- Carries a drone's battery above its electronics and keeps it from sliding sideways.
- Battery: 160 x 220 x 76, 5.4 kg, edges rounded 4. It rests on foam pads 5 thick, its long side across the aircraft.
- Support: four posts with M4 threads, at ±53.7 in both directions from the tray's centre.
- Two straps, 20 wide, go round battery and tray, 82 either side of the centre along the long side.
- Everything comes in through a round opening 332 across.
- Loads: 212 N down in a hard landing; 53 N sideways when the aircraft is jolted at 1 g.
- Inside the body, dry, up to about 60 °C. Yearly need: 60.

A sheet with two turned-up ends is enough, since the straps hold the battery down and only sliding along the long side is left to stop. It is laser-cut from 5052, 1.5 thick, then bent at a 1.5 inner radius, which this alloy takes without cracking.

The base is 160 wide, the same as the battery, so the straps lie flat against both. The end stops stand 1 clear of the battery at each end. They rise 19 above the tray's underside and so overlap the pack by 12.5, well past its rounded edge. They are 110 wide: 53 N at the top edge, 16 above the bend, gives about 21 MPa.

Three windows take out about 58 g. The metal left between them runs past the four post holes. The holes are 4.5, so they meet the posts' threads without fitting.

CAD program (build123d, mm):

```python
"""Battery tray."""

import math
from build123d import *

M4_CLEAR = 4.5


def way(angle, rise=0):
    a, b = math.radians(angle), math.radians(rise)
    return Vector(math.cos(a) * math.cos(b), math.sin(a) * math.cos(b), math.sin(b))


def ring(radius, count, first=0):
    return [tuple(way(first + 360 * k / count) * radius)[:2] for k in range(count)]


SHEET = 1.5
POST_R = 76
POSTS = ring(POST_R, 4, 45)
TRAY_STOP = 16
BATTERY = (160, 220, 76)


def folded(base, leaves, thick, radius):
    """A sheet on XY with leaves bent up by 90 degrees: (where the bend begins, its width, the leaf from the bend's end along x)."""
    with BuildPart() as part:
        extrude(base, amount=thick)
        for edge, width, leaf in leaves:
            with BuildSketch(Plane(edge * Plane.XZ.location)) as bend:
                with Locations((0, radius + thick)):
                    Circle(radius + thick)
                    Circle(radius, mode=Mode.SUBTRACT)
                Rectangle(radius + thick, radius + thick, align=Align.MIN, mode=Mode.INTERSECT)
            extrude(bend.sketch, amount=width / 2, both=True)
            extrude(edge * Pos(radius + thick, 0, radius + thick) * Rot(0, -90, 0) * leaf, amount=thick)
    return part.part


def tray_blank():
    end = BATTERY[1] / 2 - 0.5
    with BuildSketch() as base:
        RectangleRounded(BATTERY[0], 2 * end, 8)
        with Locations(*POSTS):
            Circle(M4_CLEAR / 2, mode=Mode.SUBTRACT)
        RectangleRounded(116, 70, 12, mode=Mode.SUBTRACT)
        with Locations((0, 72), (0, -72)):
            RectangleRounded(76, 44, 10, mode=Mode.SUBTRACT)
    with BuildSketch() as stop:
        Rectangle(TRAY_STOP, 110, align=(Align.MIN, Align.CENTER))
        fillet(stop.vertices().group_by(Axis.X)[-1], 6)
    return base.sketch, [(Rot(0, 0, a) * Pos(end, 0), 110, stop.sketch) for a in (90, 270)], SHEET, SHEET


result = folded(*tray_blank())
```
